- Job: one of two side plates that carry a track's front idler on the end of the track beam and let it move for tension.
- Datum: the idler's axis in working position; distances back and up from it.
- Axle: 20 mm diameter. It must travel 45 mm back and 15 mm forward.
- Beam: the side of a steel box tube, which ends 162 mm back and runs from 72 mm below to 48 mm above the axis. Its corners are rounded by 6 mm, so it is flat only from 66 mm below to 42 mm above.
- Tension lug: a block on the outer face, held by three M6 screws 92 mm back, at heights of -13.5, 13.5 and 40.5 mm. Its jack screw pushes along the axis line, 14 mm off the outer face.
- Load on each plate: 2.2 kN backward from the belt, or 1.4 kN upward.
- Belt: its inner face runs 112 mm from the axis.
- Sludge and water; 160 a year.

A flat plate does both jobs, so it is laser-cut from 6 mm S355 and welded to the beam over a 75 mm lap. The lap's top edge lies over the tube's rounded corner, so the weld there has a gap of 0.3 to 6 mm to fill; the other edges take plain fillets. A slot 20.4 mm wide, with 60 mm between its end centres, gives the axle its whole travel.

The jack's reaction sets the thickness. It acts 17 mm from the plate's middle, so 2.2 kN bends the plate sideways with 37 N m. At the row of screws about 78 mm of height is left between the holes, and 78 × 6² / 6 = 468 mm³ gives 80 MPa. The upward load is milder: 1.4 kN at 177 mm from the beam's end gives about 30 MPa, as the plate stands some 90 mm high there.

The top edge rises toward the lug to put metal round the highest screw. The front is rounded and, with the idler in its working position, stays inside the belt. The three M6 threads are tapped right through, so the same piece serves either side of either beam.

The model, in build123d:

```python
"""Idler fork. The origin is the idler's axis in working position, at the middle of the plate's thickness; x is forward, y up.
SPROCKET_X, IDLER_X, BEAM_TO and TENSION_LUG_X count forward from the robot's own zero, 292 behind that axis."""

from math import acos, atan2, cos, degrees, dist, hypot, radians, sin
from build123d import *

def polar(centre, r, angle):
    return centre[0] + r * cos(radians(angle)), centre[1] + r * sin(radians(angle))


TRACK_PITCH, TRACK_LINKS, SPROCKET_TEETH = 84, 30, 9
SPROCKET_X = -590
IDLER_X = SPROCKET_X + (TRACK_LINKS - SPROCKET_TEETH) * TRACK_PITCH / 2
BEAM_TO = 130
JOURNAL_D = 20
SET_BACK, TAKE_UP = 45, 15  # the idler's travel; set back, it gives 90 of slack, and the belt's guide horns, 24 high, need 75 to cross its rim
IDLER_FORK_T = 6
IDLER_FORK_LAP = 75
TENSION_LUG_X = 200
TENSION_PITCH = 27
LUG_SCREWS = [(0, k * TENSION_PITCH) for k in (-0.5, 0.5, 1.5)]


def outline(*corners):
    """A face inside a band laid anticlockwise round circles (x, y, r): r = 0 is a sharp corner, r < 0 a hollow one."""
    runs = []
    for (x0, y0, r0), (x1, y1, r1) in zip(corners, corners[1:] + corners[:1]):
        lean = (r0 - r1) / hypot(x1 - x0, y1 - y0)
        normal = degrees(atan2(y1 - y0, x1 - x0) - acos(round(lean) if abs(lean) > 1 - 1e-9 else lean))
        runs.append((polar((x0, y0), r0, normal), polar((x1, y1), r1, normal), normal))
    with BuildSketch() as sketch:
        with BuildLine():
            for (x, y, r), (_, arrive, before), (leave, end, after) in zip(corners, runs[-1:] + runs[:-1], runs):
                if r:
                    sweep = (after - before) % 360 if r > 0 else -((before - after) % 360)
                    ThreePointArc(arrive, polar((x, y), r, before + sweep / 2), leave)
                if dist(leave, end) > 1e-4:
                    Line(leave, end)
        make_face()
    return sketch.sketch


def plate(shape, t, *holes):
    """A plate of that outline, t thick about z = 0, with rows of round holes (diameter, centres)."""
    with BuildPart() as part:
        with BuildSketch():
            add(shape)
            for d, centres in holes:
                with Locations(*centres):
                    Circle(d / 2, mode=Mode.SUBTRACT)
        extrude(amount=t / 2, both=True)
    return part.part


back, lug = BEAM_TO - IDLER_FORK_LAP - IDLER_X, TENSION_LUG_X - IDLER_X
with BuildSketch() as shape:
    add(outline((back + 6, -38, 6), (50, -24, 20), (22, 14, 30), (lug, LUG_SCREWS[-1][1], 12), (back + 6, 38, 6)))
    with Locations(((TAKE_UP - SET_BACK) / 2, 0)):
        SlotCenterToCenter(SET_BACK + TAKE_UP, JOURNAL_D + 0.4, mode=Mode.SUBTRACT)

result = plate(shape.sketch, IDLER_FORK_T, (6, [(lug, y) for _, y in LUG_SCREWS]))
```
